A small mirror swings 70° on a 6 mm shaft. This part, on the shaft's end, limits the swing and lets a spring park the mirror when power fails.

Look along the shaft from outside. Datum: the shaft's axis, and the line that halves the angle between two stops.
- The stops are rubber buffers, 8 mm across and 8 mm high, on a side plate. Their centres are 22 mm from the axis and 107° apart.
- The part turns at least 1 mm off that plate.
- The spring's hook hangs on a bought post with an M3 thread 6 mm long. At mid-swing the post must be 20 mm from the axis, 155° clockwise from the datum line.
- The motor can press the part on a stop with 0.9 Nm.
- It must come off the shaft for service, and add little inertia.

300 a year.

The stops fix the finger's width. Of the 107° between buffers, 70° is swing, which leaves 18.5° at each end. At 22 mm radius that is 7 mm from buffer centre to finger centre: 4 mm of buffer and 3 mm of finger. So the finger is 6 mm wide. It reaches 26 mm from the axis. It meets the rubber 21 mm out, so the buffer bears on the finger's straight side and not on its rounded tip.

At 0.9 Nm a buffer pushes back with 43 N. At the finger's root, 10 mm inward, the section is 6 x 8 mm and sees about 9 MPa. Aluminium is enough and keeps inertia low, so the part is milled from 8 mm 6061-T6.

A short arm on the other side carries the M3 thread for the post; 8 mm of thickness takes its 6 mm of thread. The hub is 16 mm wide, bored 6.02 mm to slip on, with an M3 set screw from one side.

CAD program (FreeCAD, mm):

```python
"""Park lever. Its finger lies along +x and swings between the two buffers."""

import math
import FreeCAD as App
import Part
from FreeCAD import Vector

X, Y, Z = Vector(1, 0, 0), Vector(0, 1, 0), Vector(0, 0, 1)
ORIGIN = Vector(0, 0, 0)


def polar(radius, angle, centre=(0, 0)):
    return (centre[0] + radius * math.cos(math.radians(angle)), centre[1] + radius * math.sin(math.radians(angle)))


HEAD_HALF = 100
CHEEK = 10
LEVER_X, LEVER_POST, FINGER, FINGER_ANGLE = (HEAD_HALF + CHEEK + 1, HEAD_HALF + CHEEK + 9), polar(20, -60), (26, 6), 95  # the parking lever, with the mirror at work


def outline(corners):
    """A face through corners (u, v, radius)."""
    runs = []
    for a, b, c in zip(corners[-1:] + corners[:-1], corners, corners[1:] + corners[:1]):
        here, radius = Vector(b[0], b[1], 0), b[2]
        back = (Vector(a[0], a[1], 0) - here).normalize()
        ahead = (Vector(c[0], c[1], 0) - here).normalize()
        half = back.getAngle(ahead) / 2
        crown = here + (back + ahead).normalize() * (radius / math.sin(half) - radius)
        runs.append([here + back * (radius / math.tan(half)), crown, here + ahead * (radius / math.tan(half))])
    edges = []
    for run, following in zip(runs, runs[1:] + runs[:1]):
        edges.append(Part.Arc(*run).toShape())
        edges.append(Part.LineSegment(run[-1], following[0]).toShape())
    return Part.Face(Part.Wire(edges))


(reach, wide), thick = FINGER, LEVER_X[1] - LEVER_X[0]
post = App.Rotation(Z, -FINGER_ANGLE).multVec(Vector(LEVER_POST[0], LEVER_POST[1], 0))

lever = outline([
    (reach, -wide / 2, 2),
    (reach, wide / 2, 2),
    (11, wide / 2, 4),
    (6, 8, 3),
    (-6, 8, 3),
    (post.x - 7, post.y + 1, 4),
    (post.x - 1, post.y - 7, 4),
    (6, -8, 6),
    (11, -wide / 2, 4),
]).extrude(Z * thick)
lever = lever.cut(Part.makeCylinder(6.02 / 2, thick, ORIGIN, Z))
lever = lever.cut(Part.makeCylinder(3 / 2, thick, post, Z))
lever = lever.cut(Part.makeCylinder(3 / 2, 8, Vector(0, 0, thick / 2), Y))

result = lever.removeSplitter()
Part.show(result)
```
